- Driven side of a ball-detent torque limiter: 370 Nm, reversing, with 5.6 kN of upward thrust from the balls.
- Heights from its lower face.
- Drive balls: 24 of 8 mm, in close-fitting holes on a 102 mm circle, rising 2 mm past the lower face. Of 33 even places, 0, 1, 6, 9, 16, 17, 18, 24 and 28 are empty. They must hold without free play and ride out when overloaded.
- It turns on two rows of 6 mm balls, circle 76.02 mm, at 2.63 and 11.30, touching at 45°. The upper row takes the thrust.
- On top, at 14: a part with a centring recess of 85.04 × 4 mm and eight 6.6 mm holes on a 95 mm circle.
- A sliding ring, bore 114.6 mm, surrounds it up to 4.5. Inside: a 69.96 mm nose and, from 12.8, an 81 mm ring.
- Greased for life; 800 a year.

Point loads from balls rule out aluminium. I turn the flange from 16MnCr5, mill the seats, drill and tap, then case-harden it and grind the faces, spigot and tracks.

Each seat is a 90° cone with a 2 mm radius at its rim, which the ball rides out over. The seats are shifted 0.1 mm along the circle, forward and back in turn, so half the balls are wedged each way and there is no play. A 3 mm pilot in each holds grease.

With their radii the seats reach out to a diameter of 111 mm. The body of the flange is 110 mm, so a bead at its foot swells to 113 mm, which still clears the sliding ring.

Inside, a ridge of 72 mm bore stands between the ball rows, and its two flanks are their tracks, of 3.1 mm radius. On top, an 84.97 mm spigot, 3 mm high, centres the next part. The eight M6 holes are blind and end 3.5 mm above the seat face.

The model, in CadQuery:

```python
"""Output flange."""

import math
import cadquery as cq

EDGE = 0.5  # chamfer of turned edges, and the radius at the spigot's root
FLANGE_D = 110
BOLTS, BOLT_CIRCLE = 8, 95
BOLT_D = 6
BOLT_CORE, BOLT_TAPPED, BOLT_DRILLED = 5, 9, 10.5
SPIGOT_D, SPIGOT_H, SPIGOT_PLAY = 85, 3, 0.03
OUTPUT_Z, OUTPUT_H = 50, 14
BEAD_D, BEAD_H, BEAD_R = 113, 6.5, 1
BALL_D, BALL_CIRCLE, BALL_HOLE = 8, 102, 8.07  # the hard coat closes the holes to 8.03
PLACES, EMPTY_PLACES = 33, (0, 1, 6, 9, 16, 17, 18, 24, 28)  # each twelve balls are balanced
BALL_ANGLES = [360 / PLACES * k for k in range(PLACES) if k not in EMPTY_PLACES]
BALL_SHIFT, SEAT_SHIFT = (BALL_HOLE - BALL_D) / 2, 0.1  # from the hole's middle, along the circle
TRAVEL = 2
SEAT_R = BALL_D / 2 * (math.sqrt(2) - 1) + TRAVEL + SEAT_SHIFT - BALL_SHIFT  # mouth of the 90 degree cones
SEAT_RIM = 2  # radius that the ball rides out over
SEAT_PILOT, SEAT_DEPTH = 3, 2.6  # holds grease
ROW_BALL = 6
TRACK_R = 3.1
TRACK_SHIFT = (TRACK_R - ROW_BALL / 2) * math.cos(math.radians(45))  # from a ball's centre to its track's, both ways
TRACK_WALL = TRACK_R - TRACK_SHIFT  # from a ball's centre to the faces that a track runs into
END_PLAY = 0.04  # of the lower row; the hard coat on the mating track leaves 0.01
NOSE_D, NOSE_PLAY, OUTPUT_BORE = 70, 0.04, 72
ROW_R = (NOSE_D - NOSE_PLAY) / 2 + TRACK_WALL
RIM_TOP = 49.6
LOWER_ROW_Z, UPPER_ROW_Z = RIM_TOP + TRACK_WALL, 61.3


def polar(radius, angle):
    return radius * math.cos(math.radians(angle)), radius * math.sin(math.radians(angle))


def ball_circle(shift=0):
    """The detent's places, moved along their circle by shift, forward and back in turn."""
    radius = BALL_CIRCLE / 2
    return [polar(radius, a + (-1) ** k * math.degrees(shift / radius)) for k, a in enumerate(BALL_ANGLES)]


def output_flange_section(stock=0):
    """stock is left for grinding on both faces, the spigot and the tracks."""
    rim, bead, spigot, cove = FLANGE_D / 2, BEAD_D / 2, (SPIGOT_D - SPIGOT_PLAY) / 2 + stock, TRACK_R - stock
    base, face, top, track = -stock, OUTPUT_H + stock, OUTPUT_H + SPIGOT_H, ROW_R + TRACK_WALL - stock
    lower, upper = LOWER_ROW_Z + TRACK_WALL + END_PLAY - stock - OUTPUT_Z, UPPER_ROW_Z - TRACK_WALL + stock - OUTPUT_Z
    edge = EDGE + stock
    return (
        cq.Workplane("XZ")
        .moveTo(track, base)
        .lineTo(bead - edge, base)
        .lineTo(bead, base + edge)
        .lineTo(bead, BEAD_H - BEAD_R)
        .tangentArcPoint((-BEAD_R, BEAD_R))
        .lineTo(rim, BEAD_H)
        .lineTo(rim, face - edge)
        .lineTo(rim - edge, face)
        .lineTo(spigot + EDGE, face)
        .tangentArcPoint((-EDGE, EDGE))
        .lineTo(spigot, top - edge)
        .lineTo(spigot - edge, top)
        .lineTo(track, top)
        .lineTo(track, upper + cove)
        .tangentArcPoint((-cove, -cove))
        .lineTo(OUTPUT_BORE / 2, upper)
        .lineTo(OUTPUT_BORE / 2, lower)
        .lineTo(track - cove, lower)
        .tangentArcPoint((cove, -cove))
        .close()
    )


flange = output_flange_section().revolve(360, (0, 0, 0), (0, 1, 0))

seat = (
    cq.Workplane("XZ")
    .polyline([
        (0, 0),
        (SEAT_R, 0),
        (SEAT_PILOT / 2, SEAT_R - SEAT_PILOT / 2),
        (SEAT_PILOT / 2, SEAT_DEPTH),
        (0, SEAT_DEPTH),
    ])
    .close()
    .revolve(360, (0, 0, 0), (0, 1, 0))
    .val()
)
seats = cq.Workplane("XY").pushPoints(ball_circle(SEAT_SHIFT)).eachpoint(lambda loc: seat.moved(loc), True)
flange = flange.cut(seats)
flange = flange.faces("<Z").edges(cq.selectors.RadiusNthSelector(0)).fillet(SEAT_RIM)

flange = (
    flange.copyWorkplane(cq.Workplane("XY", origin=(0, 0, OUTPUT_H)))
    .polarArray(BOLT_CIRCLE / 2, 0, 360, BOLTS)
    .cboreHole(BOLT_CORE, BOLT_D, BOLT_TAPPED, BOLT_DRILLED)
)

result = flange
```
